Needed: 1,200 a year, four per robot. The part holds the two bearings of an overhung wheel shaft under a robot's frame.

Distances run outward along the shaft from a plane 0.5 mm beyond the motor coupling; heights are from the shaft's axis.

- Inner bearing 6001 (28 mm outside, 8 wide), from 1.5 to 9.5 mm. It must hold the shaft both ways against 120 N of thrust.
- Outer bearing 6002 (32 mm outside, 9 wide), from 15 to 24 mm, pressed on the shaft.
- The wheel's middle is at 70 mm, its nearest face at 47 mm. It pushes up with 200 N, and the thrust acts 76 mm below the axis.
- Above, a 60 mm wide plate has its seat at 37 mm, with countersunk M4 screws at 6 and 18 mm, 13 mm either side of the axis, reaching 11 mm down.
- Floor clearance: nothing lower than 30 mm below the axis.

Both bearings must share one axis, so every bore opens to the outer face and is cut in one setting. The block is milled from 6061, 24 mm thick and 60 mm wide.

From the inside out there is a 1.5 mm lip with a 25 mm hole, a 28 M7 seat, a circlip groove at 9.5 mm, and a 32 mm bore. Lip and circlip hold the inner bearing both ways. The 32 mm bore's floor is at 14.5 mm, half a millimetre short of the outer bearing, which can therefore float and doesn't fight the inner one.

The wheel's lift and thrust press the outer bearing up with about 1.57 kN, into 21 mm of metal, and the inner one down with 1.37 kN. Below the inner seat 6 mm remains, as the block ends 20 mm under the axis. The bottom corners are cut off by 8 mm. Four M4 threads in the top are 12.5 mm deep, and each edge has two more.

The model, in build123d:

```python
"""Bearing block: z runs outward along the shaft from the block's inner face, and y is up."""

import math
from build123d import *

WHEEL_D = 152
AXLE_Z = WHEEL_D / 2
SIDES = (1, -1)
LEAD_IN = 0.5
PITCH = {2: 0.4, 2.5: 0.45, 3: 0.5, 4: 0.7, 5: 0.8, 6: 1, 10: 1.5}
DRILL_POINT = 140
CELL = 20
FRAME_W = 530
FRAME_Z = 118  # underside
BEAM_W = 3 * CELL
BLOCK_T = 24
BLOCK_FACE = FRAME_W / 2 - BLOCK_T
MOUNT_T, MOUNT_STEP = 6, 1
SEAT_H = FRAME_Z - AXLE_Z - MOUNT_T + MOUNT_STEP
MOUNT_SCREW_X, MOUNT_TAP = 13, 12.5
BLOCK_ROWS = (BLOCK_T / 4, 3 * BLOCK_T / 4)
EDGE_HOLES, EDGE_TAP = (32, -4), 6
BLOCK_DROP, BLOCK_CORNER = 20, 8
BLOCK_LIP, BLOCK_LIP_D = 1.5, 25
BEARING_W = 8
SEAT_D = 27.99
MAIN_D = 32
MAIN_W = 9
MAIN_FLOAT = 0.5  # the main bearing floats in 32 H7
BORE_GROOVE_D = 29.4
BORE_GROOVE_W = 1.3
BEARING_AT = BLOCK_FACE + BLOCK_LIP
BORE_CLIP_AT = BEARING_AT + BEARING_W  # the inner bearing, between lip and circlip, takes the thrust both ways
COLLAR_AT = FRAME_W / 2
MAIN_AT = COLLAR_AT - MAIN_W
UP = (Align.CENTER, Align.CENTER, Align.MIN)


def facing(point, out, along=None):
    """A place at point whose z is out, and whose x is along."""
    return Plane(origin=point, x_dir=along, z_dir=out).location


def drill_depth(d, depth):
    return depth + 3 * PITCH[d]


def tapped_hole(d, depth):
    """The room of a blind tapped hole, from z = 0 down."""
    core, deep = (d - PITCH[d]) / 2, drill_depth(d, depth)
    with BuildPart(mode=Mode.PRIVATE) as hole:
        with BuildSketch(Plane.XZ) as half:
            Polygon((0, 0), (0, -deep - core / math.tan(math.radians(DRILL_POINT / 2))), (core, -deep), (core, -depth), (d / 2, -depth), (d / 2, 0), align=None)
        revolve(half.sketch, axis=Axis.Z)
    return hole.part


def rims(part, radius):
    return part.edges().filter_by(GeomType.CIRCLE).filter_by(lambda e: abs(e.radius - radius) < 1e-3).sort_by(Axis.Z)


def seat_holes(thickness, rows):
    """Tapped M4 holes of the block, with their depths: rows of two in the seat, two in each edge."""
    top = [((side * MOUNT_SCREW_X, SEAT_H, row), (0, 1, 0), MOUNT_TAP) for row in rows for side in SIDES]
    return top + [((side * BEAM_W / 2, y, thickness / 2), (side, 0, 0), EDGE_TAP) for side in SIDES for y in EDGE_HOLES]


BLOCK_BORES = [(BLOCK_LIP_D, 0), (SEAT_D, BLOCK_LIP), (MAIN_D, MAIN_AT - BLOCK_FACE - MAIN_FLOAT)]  # diameter and floor

with BuildPart() as block:
    with BuildSketch() as outline:
        with Locations((0, SEAT_H)):
            Rectangle(BEAM_W, SEAT_H + BLOCK_DROP, align=(Align.CENTER, Align.MAX))
        chamfer(outline.vertices().group_by(Axis.Y)[0], BLOCK_CORNER)
    extrude(amount=BLOCK_T)
    for d, floor in BLOCK_BORES:
        with Locations((0, 0, floor)):
            Cylinder(d / 2, BLOCK_T, align=UP, mode=Mode.SUBTRACT)
    chamfer([rims(block, d / 2)[-1] for d in (SEAT_D, MAIN_D)], LEAD_IN)
    with Locations((0, 0, BORE_CLIP_AT - BLOCK_FACE)):
        Cylinder(BORE_GROOVE_D / 2, BORE_GROOVE_W, align=UP, mode=Mode.SUBTRACT)
    for point, out, depth in seat_holes(BLOCK_T, BLOCK_ROWS):
        add(facing(point, out) * tapped_hole(4, depth), mode=Mode.SUBTRACT)

result = block.part
```
